A drone's battery pack, 71 x 71 mm, 155 mm long and 1.42 kg, needs a hard case that hangs under the aircraft. The case is to be two identical halves that meet at mid-length: 10,000 halves a year. Two 8 mm pegs on the aircraft's underside, 14 mm either side of the centre line and in the plane of the joint, locate it; they reach 5 mm below the case's top face. Two 25 mm straps pass right round it, 41 and 47 mm from the joint, and carry its weight. Cables leave the pack at both ends. Packs vary by up to 1 mm in size. A hard landing of 8 g presses the pack down with 111 N. The ground is 114 mm below the case's top, and some clearance must remain. Lithium cells call for a plastic that doesn't feed a fire.

Each half is a deep cup, moulded in flame-retardant PC-ABS with 1.1 mm walls. Together they measure 82 x 93 x 171 mm, which leaves 21 mm to the ground. The pack's top lies 8.5 mm below the case's, so the pegs clear it.

The pack rests on thin upright ribs, two in each half. In the landing 111 N comes on to four edges, 0.8 mm wide at their inner ends and 1.4 mm near the pack's ends. They lean 0.6° for the mould, so the pack meets them near its ends first, and a drop test must show that they stand it. The other ribs stand 2 mm off the pack for foam strips, which take up the difference in size.

Four tongues, 5 mm wide, run 5 mm past the joint and are glued inside the other half. They are placed so that a half turned round meets bare wall. Each half has half of each 8.4 mm peg hole, with edges that lean 3° where the mould shuts. A large window in the end lets the cables out.

CAD program (FreeCAD, mm):

```python
"""Battery holder. One of two like halves. The pack lies on the lower ribs, and foam holds it off the others; four strips run on as tongues, which are glued inside the other half.
z runs from the joint to the half's end, and y up from the case's middle height; PACK_Z, HOLDER_BOTTOM and WINDOW_Z are heights above the ground."""

import math
import FreeCAD as App
import Part
from FreeCAD import Vector

FRONT, REAR, LEFT, RIGHT = -1, 1, 1, -1
DRAFT = 1
WALL_DRAFT = 0.6
SHUT_OFF = 3  # the lean of a notch's edges, where the halves of its mould shut on each other
CORNER_R, ROOT_R = 0.7, 0.5  # inside the mouldings: between walls, and at the roots of ribs and bosses
PACK, PACK_R, PACK_Z = (71, 155, 71), 4, 34.5  # 6S3P of 21700 cells
HOLDER_Y, HOLDER_BOTTOM, HOLDER_WIDTH, HOLDER_HEIGHT, HOLDER_R, HOLDER_WALL = -3, 21, 82, 93, 8, 1.1
HOLDER_STRAIGHT, HOLDER_END, WINDOW, WINDOW_Z = 76, 85.5, (53, 69), 70
HOLDER_RIBS = (60, 56)  # between the upright ribs, and between the level ones
PEG_X = 14
PEG_HOLE = 8.4
CUSHION_FITTED = 2
LAP, LAP_X, LAP_Y = (5, 5, 1.3), 22, 14  # tongues across the holder's seam: width, length, thickness


def sin(angle):
    return math.sin(math.radians(angle))


def cos(angle):
    return math.cos(math.radians(angle))


def tan(angle):
    return math.tan(math.radians(angle))


def pairs(*places):
    return [(side * x, y) for x, y in places for side in (LEFT, RIGHT)]


def symmetric(half):
    return half + [(-x, y, radius) for x, y, radius in reversed(half)]


PEGS = pairs((PEG_X, HOLDER_Y))


def outline(corners, z=0):
    """A closed wire through square corners (x, y, radius)."""
    points = [Vector(x, y, z) for x, y, radius in corners]
    bends = []
    for i, (x, y, radius) in enumerate(corners):
        point = points[i]
        before = (points[i - 1] - point).normalize()
        after = (points[(i + 1) % len(points)] - point).normalize()
        bends.append((point + before * radius, point + (before + after) * (radius * (1 - math.sqrt(0.5))), point + after * radius, radius))
    edges = []
    for bend, following in zip(bends, bends[1:] + bends[:1]):
        start, middle, end, radius = following
        edges.append(Part.LineSegment(bend[2], start).toShape())
        if radius:
            edges.append(Part.Arc(start, middle, end).toShape())
    return Part.Wire(edges)


def drafted(place, width, length, amount, angle=DRAFT, radius=0):
    """A block on a rectangle centred on place, its walls leaning in by the draft angle (out, if that is negative)."""
    lean = abs(amount) * tan(angle)
    if radius:
        return Part.makeLoft([
            outline(oblong(place.y, width, length, radius), place.z),
            outline(oblong(place.y, width - 2 * lean, length - 2 * lean, radius - lean), place.z + amount),
        ], True, True)
    x, y = width / 2, length / 2
    block = Part.makeWedge(-x, 0, -y, -y + lean, -x + lean, x, abs(amount), y, y - lean, x - lean)
    return block.rotated(Vector(0, 0, 0), Vector(1, 0, 0), math.copysign(90, amount)).translated(place)


def inside_corners(shape):
    """The edges at which two faces meet in a hollow corner."""
    corners = []
    for edge in shape.Edges:
        faces = shape.ancestorsOfType(edge, Part.Face)
        if len(faces) != 2:
            continue
        point = edge.valueAt((edge.FirstParameter + edge.LastParameter) / 2)
        one, other = [face.normalAt(*face.Surface.parameter(point)) for face in faces]
        if one.cross(other).Length > sin(20):
            # behind one face and before the other there is material only in a hollow corner
            if shape.isInside(point + (other - one).normalize() * 0.01, 1e-6, False):
                corners.append(edge)
    return corners


def oblong(y, width, length, radius):
    return symmetric([(width / 2, y + end * length / 2, radius) for end in (FRONT, REAR)])


def holder_skin(inset):
    lean, rise = 2 * HOLDER_STRAIGHT * tan(WALL_DRAFT), WINDOW_Z - HOLDER_BOTTOM - HOLDER_HEIGHT / 2
    width, height = HOLDER_WIDTH - lean, HOLDER_HEIGHT - lean
    rows = [(HOLDER_STRAIGHT, width, height, HOLDER_R, 0, 1), (HOLDER_STRAIGHT + 4, width - 2.4, height - 2, HOLDER_R + 1, 0, 0.9),
            (HOLDER_STRAIGHT + 7.4, width - 12, height - 8.5, 15, rise / 3, 0.5), (HOLDER_END, *WINDOW, WINDOW[0] / 2 - 1, rise, 0.7)]
    straight = drafted(Vector(0, 0, 0), HOLDER_WIDTH - 2 * inset, HOLDER_HEIGHT - 2 * inset, HOLDER_STRAIGHT, WALL_DRAFT, HOLDER_R + lean / 2 - inset)
    sections = []
    for z, across, high, radius, y, upright in rows:
        corners = oblong(y, across - 2 * inset * upright, high - 2 * inset * upright, radius - inset * upright)
        sections.append(outline(corners, z - inset * 1.2 * math.sqrt(1 - upright ** 2)))
    end = Part.makeLoft(sections, True, False, False, 8)
    return straight.fuse(end).removeSplitter()


def holder_window():
    place = Vector(0, WINDOW_Z - HOLDER_BOTTOM - HOLDER_HEIGHT / 2, PACK[1] / 2 - 1)
    return drafted(place, WINDOW[0] - 1, WINDOW[1] - 1, 12, WALL_DRAFT, WINDOW[0] / 2 - 1.5)


def peg_notches():
    """Half of each hole for the aircraft's pegs."""
    radius = PEG_HOLE / 2
    flank, foot = (radius * cos(SHUT_OFF), radius * sin(SHUT_OFF)), (radius / cos(SHUT_OFF), 0)
    y = HOLDER_HEIGHT / 2 - 2 * HOLDER_WALL
    right, left = Vector(flank[0], y, flank[1]), Vector(-flank[0], y, flank[1])
    arc = Part.Arc(right, Vector(0, y, radius), left).toShape()
    lines = Part.makePolygon([left, Vector(-foot[0], y, 0), Vector(foot[0], y, 0), right])
    notch = Part.Face(Part.Wire([arc] + lines.Edges)).extrude(Vector(0, 4 * HOLDER_WALL, 0))
    return [notch.translated(Vector(x, 0, 0)) for x, y in PEGS]


def holder_strip():
    """On a wall whose inner face passes through the origin and looks toward +y. It widens toward the holder's end, and its roots are rounded."""
    (width, _, thickness), sunk = LAP, 0.02
    sections = []
    for z in (0, HOLDER_END):
        half, wall = width / 2 + z * tan(WALL_DRAFT), z * tan(WALL_DRAFT) - sunk
        sections.append(outline(symmetric([(half + 1, wall - HOLDER_WALL, 0), (half + 1, wall, 0), (half, wall, CORNER_R), (half, wall + thickness, 0)]), z))
    return Part.makeLoft(sections, True, True)


def holder_tongue():
    """Runs on from a strip, just clear of the other half's wall."""
    width, length, thickness = LAP
    return drafted(Vector(0, thickness / 2, 0), width - 0.1, thickness - 0.1, -length)


pack_y, rib_start = PACK_Z + PACK[2] / 2 - HOLDER_BOTTOM - HOLDER_HEIGHT / 2, HOLDER_STRAIGHT - 36
laps = []
for way in (1, -1):
    laps.append(App.Placement(Vector(HOLDER_WIDTH / 2 - HOLDER_WALL, pack_y + way * LAP_Y, 0), App.Rotation(Vector(0, 0, 1), 90)))
    laps.append(App.Placement(Vector(LAP_X, way * (HOLDER_HEIGHT / 2 - HOLDER_WALL), 0), App.Rotation(Vector(0, 0, 1), 90 + way * 90)))

holder = holder_skin(0).cut(holder_skin(HOLDER_WALL)).cut(holder_window()).removeSplitter()
mid_wall = holder_skin(HOLDER_WALL / 2)

ribs = []
for side in (LEFT, RIGHT):
    ribs.append(drafted(Vector(side * HOLDER_RIBS[0] / 2, 0, rib_start), 0.8, HOLDER_HEIGHT, 48, -0.5))
    for way in (1, -1):
        place = Vector(side * (HOLDER_WIDTH + HOLDER_RIBS[0]) / 4, pack_y + way * HOLDER_RIBS[1] / 2, rib_start)
        ribs.append(drafted(place, (HOLDER_WIDTH - HOLDER_RIBS[0]) / 2, 0.8, 48, -0.5))
ribs = ribs[0].multiFuse(ribs[1:]).removeSplitter()

floor = pack_y - PACK[2] / 2 + (CUSHION_FITTED + PACK_R) * tan(WALL_DRAFT)
ceiling = pack_y + PACK[2] / 2 + CUSHION_FITTED
room_end = PACK[1] / 2 + CUSHION_FITTED
room = drafted(Vector(0, (floor + ceiling) / 2, room_end), PACK[0] + 2 * CUSHION_FITTED, ceiling - floor, -PACK[1] / 2, -WALL_DRAFT)
room = room.makeFillet(PACK_R - 1, [e for e in room.Edges if e.CenterOfMass.z > room_end - 1])
ribs = ribs.cut(room).common(mid_wall)

holder = holder.fuse(ribs).removeSplitter()
roots = [e for e in inside_corners(holder) if rib_start + 1 <= e.CenterOfMass.z <= HOLDER_END]
holder = holder.makeFillet(ROOT_R, roots)

strips = [holder_strip().transformed(at.toMatrix()).common(mid_wall) for at in laps]
tongues = [holder_tongue().transformed(at.toMatrix()) for at in laps]
holder = holder.multiFuse(strips + tongues).removeSplitter()
for notch in peg_notches():
    holder = holder.cut(notch)

result = holder.removeSplitter()
Part.show(result)
```
